Spoon handles up to 40 mm thick, wet, greasy and as hot as 100 °C, are held between two of these soft facings, with only 3 N per finger at the motor's rated torque and a load of 200 g. Each covers a nylon finger 15 mm thick, whose flat face lies 5.5 mm from the gripper's middle plane and runs from the knuckle at x = 0 to the tip at x = 34, where the finger is 2 mm deep and its back rises toward the knuckle at 25 degrees. From this position each finger can close by another 3.9 mm, the material must suit food contact, and two are needed a year.

Grip, heat and food contact together point to silicone. It sticks poorly to nylon, so the finger is primed and laid in a two-part mould, and the pad is pressed round it.

The bond also gets help from the shape. The silicone runs 3 mm over the tip and about 10 mm up the finger's back, so a handle dragged along the face can't peel the end.

The face isn't parallel to the finger. It stands 2.4 mm from the middle plane at the heel and 1.6 at the tip, so the tips meet first and thin handles are caught there. The fingers can close further than that, which squeezes the pads and keeps a force on thin things. Over the finger's face the silicone is 3.1 to 3.8 mm thick.

Ten half-round grooves, 1.2 mm wide and 3 mm apart, run across the face and give water and grease somewhere to go. With two pads at 3 N, a friction coefficient of 0.33 holds the load, with nothing to spare. Grease can bring silicone down to 0.2 or less, and at 0.2 the pads hold only 120 g, so a greasy spoon of 200 g may slip. Before the gripper is used, an oiled handle must be tried with the full 200 g. If it slips, the fingers need a stronger motor: at 0.2 each must press with 5 N.

The part in CadQuery (millimetres):

```python
"""Finger pad."""

import cadquery as cq

FAR = 200  # reach of a cut that runs right through
FINGER_X, FINGER_TIP, FINGER_T, PAD_GAP, PAD_T = 71, 108, 15, 4, 3.5
PAD_TOE = 0.8
PAD_RIDGES = 10
RIDGE_PITCH = 3
RIDGE_D = 1.2

FINGER_FACE = PAD_GAP / 2 + PAD_T
FINGER_LINE = [(FINGER_X, FINGER_FACE), (FINGER_TIP - 3, FINGER_FACE), (FINGER_TIP - 3, FINGER_FACE + 2), (FINGER_X + 1.5, 23), (FINGER_X, 23)]


def make_finger_pad():
    """Covers the finger's face and wraps round its tip; its own face is ribbed. The knuckle's end, x = 0 in the text, is x = 71 here; y = 0 is the gripper's middle plane."""
    heel, tip = (FINGER_X + 1, (PAD_GAP + PAD_TOE) / 2), (FINGER_TIP, (PAD_GAP - PAD_TOE) / 2)
    profile = (
        cq.Sketch()
        .polygon([heel, tip, (FINGER_TIP, 10), (97, 15), (94, 9), (heel[0], 9), heel])
        .vertices()
        .fillet(1.2)
    )
    pad = cq.Workplane("XY").placeSketch(profile).extrude(FINGER_T / 2, both=True)

    along = (cq.Vector(heel) - cq.Vector(tip)).normalized()
    grooves = [cq.Vector(tip) + along * (RIDGE_PITCH * (k + 1.5)) for k in range(PAD_RIDGES)]
    ridges = (
        cq.Workplane("XY")
        .pushPoints([(at.x, at.y) for at in grooves])
        .circle(RIDGE_D / 2)
        .extrude(FAR / 2, both=True)
    )
    finger = cq.Workplane("XY").polyline(FINGER_LINE).close().extrude(FAR, both=True)
    return pad.cut(ridges).cut(finger)


result = make_finger_pad()
```
